Running free on a fixed 1.5 mm steel pin, this gear takes the drive from a servo's motor pinion to the next wheel at up to 3,000 rpm, in silicone grease. Both neighbours share an axis 9 mm from the pin and are module 0.3 with 20° teeth: heights from the 2.8 mm boss on which the gear rests, the 9-tooth brass pinion (+0.4 profile shift) spans −0.25 to 1.95 and pushes with 2 N, and the 50-tooth wheel (−0.4 shift, teeth thinned 0.06 mm for backlash) spans 1.45 to 3.25 and takes 9 N. The floor round the boss is at −0.45, another gear turns at 3.65, the walls are 8.1 mm from the axis, and the gear is placed on its boss before the pin is pressed in; 200,000 are made a year.

The centre distance and the neighbours settle the teeth: 51 on the wheel and 10 on the pinion above it. What remains is to make them thin, quick to fit and free-running.

The wheel's face is 1 mm, enough for 2 N. The pinion fills the rest of the 3.55 mm height. Between its tooth roots and the bore only about 0.5 mm is left, and with 9 N on the teeth I want glass-filled nylon there. Both rows of teeth are moulded in one half of the tool, so they stay concentric.

The bore is reamed to 1.52 mm, 0.02 mm of play on the pin. The wheel's tips and roots are set 0.15 module lower, so that no tooth bottoms if the centres come out slightly close.

A ring 0.3 mm deep under the wheel, 3.1 mm inside, drops over the 2.8 mm boss. It keeps the gear centred until the pin goes through.

The part in build123d (millimetres):

```python
"""First gear."""

from math import acos, cos, pi, radians, sin, tan
from build123d import *

DRAFT = 0.5
LEAD_IN = 0.3
RUN_PLAY = 0.02
STAGE_1 = 0.3, 9, 51, 0.4, 0.3
STAGE_2 = 0.3, 10, 50, 0.4, 0.2
PRESSURE_ANGLE = 20
PINION_ROOT, WHEEL_ROOT = 0.3, 0.55  # height of the round root, in modules
FAST_SINK = 0.15  # the wheel's tips and roots lie this much lower, in modules, so that no tooth bottoms
PIN_D = 1.5
GEAR_BORE = PIN_D + RUN_PLAY
END_PLAY = 0.05
FIRST_FACE = 1
SECOND_FACE = 1.8
WHEEL_GAP = 0.4
FIRST_Z = 23.1
PILOT_RING = (3.1, 4.9, 0.3)
SECOND_Z = FIRST_Z + FIRST_FACE + WHEEL_GAP
THIRD_Z = OUTPUT_Z = SECOND_Z + SECOND_FACE + WHEEL_GAP
FIRST_H = THIRD_Z - END_PLAY - FIRST_Z


def lean(height, angle=DRAFT):
    """What a drafted wall gives way over a height."""
    return height * tan(radians(angle))


def polar(r, angle):
    return r * cos(angle), r * sin(angle)


def level(z, x=0):
    """The horizontal plane at height z, with its origin at x."""
    return Plane((x, 0, z), x_dir=(1, 0, 0))


def side_view(*points, x=0):
    """An outline in the XZ plane, from (x, z) or (radius, z) points."""
    with BuildSketch(Plane.XZ.shift_origin((x, 0, 0))) as outline:
        Polygon(*points, align=None)
    return outline.sketch


def turned(*points, x=0, mode=Mode.ADD):
    """Revolves (radius, z) points about the upright axis at x."""
    return revolve(side_view(*points, x=x), Axis((x, 0, 0), (0, 0, 1)), mode=mode)


def bore(d, mouth, end, x=0, y=0, lead_in=LEAD_IN, draft=0):
    """Cuts a round hole from the height mouth to the height end, with a lead-in."""
    way, r = 1 if end > mouth else -1, d / 2
    section = side_view((0, mouth), (r + lead_in / 2, mouth), (r, mouth + way * lead_in), (r - lean(abs(end - mouth), draft), end), (0, end), x=x)
    revolve(section.moved(Location((0, y, 0))), Axis((x, y, 0), (0, 0, 1)), mode=Mode.SUBTRACT)


def teeth(module, count, shift, backlash, root, first, z, sink=0):
    """An involute spur gear's outline, with a tooth at the angle first."""
    alpha, pitch_r = radians(PRESSURE_ANGLE), module * count / 2
    base_r, tip_r, root_r = pitch_r * cos(alpha), pitch_r + module * (1 + shift - sink), pitch_r - module * (1.25 - shift + sink)
    at_base = (pi / 2 + 2 * shift * tan(alpha) - backlash) / count + tan(alpha) - alpha
    form_r = root_r + root * module  # the root is round below this
    start_r = max(base_r, form_r)
    radii = [start_r + (tip_r - start_r) * (k / 4) ** 1.5 for k in range(5)]
    flank = [(r, at_base - tan(acos(base_r / r)) + acos(base_r / r)) for r in radii]
    with BuildSketch(level(z)) as outline:
        with BuildLine():
            for k in range(count):
                middle, step, foot = radians(first) + 2 * pi * k / count, 2 * pi / count, flank[0][1]
                for side in (-1, 1):
                    Spline(*(polar(r, middle + side * half) for r, half in flank))
                    if form_r < base_r:
                        Line(polar(form_r, middle + side * foot), polar(base_r, middle + side * foot))
                ThreePointArc(*(polar(tip_r, middle + side * flank[-1][1]) for side in (-1, 0, 1)))
                ThreePointArc(polar(form_r, middle + foot), polar(root_r, middle + step / 2), polar(form_r, middle + step - foot))
        make_face()
    return outline.sketch


def pinion(stage, toward, z):
    """The stage's pinion, with a tooth toward its wheel."""
    module, count, _, shift, _ = stage
    return teeth(module, count, shift, 0, PINION_ROOT, toward, z)


def wheel(stage, toward, z, sink=0):
    """The stage's wheel, with a gap toward its pinion."""
    module, _, count, shift, backlash = stage
    return teeth(module, count, -shift, backlash, WHEEL_ROOT, toward + 180 / count, z, sink)


inside, outside, depth = PILOT_RING
with BuildPart() as gear:
    extrude(wheel(STAGE_1, 180, 0, FAST_SINK), FIRST_FACE)
    extrude(pinion(STAGE_2, 180, FIRST_FACE), FIRST_H - FIRST_FACE)
    turned((inside / 2, 0), (inside / 2 + depth / 2, -depth), (outside / 2 - depth / 2, -depth), (outside / 2, 0))
    bore(GEAR_BORE, FIRST_H, 0)

result = gear.part
```
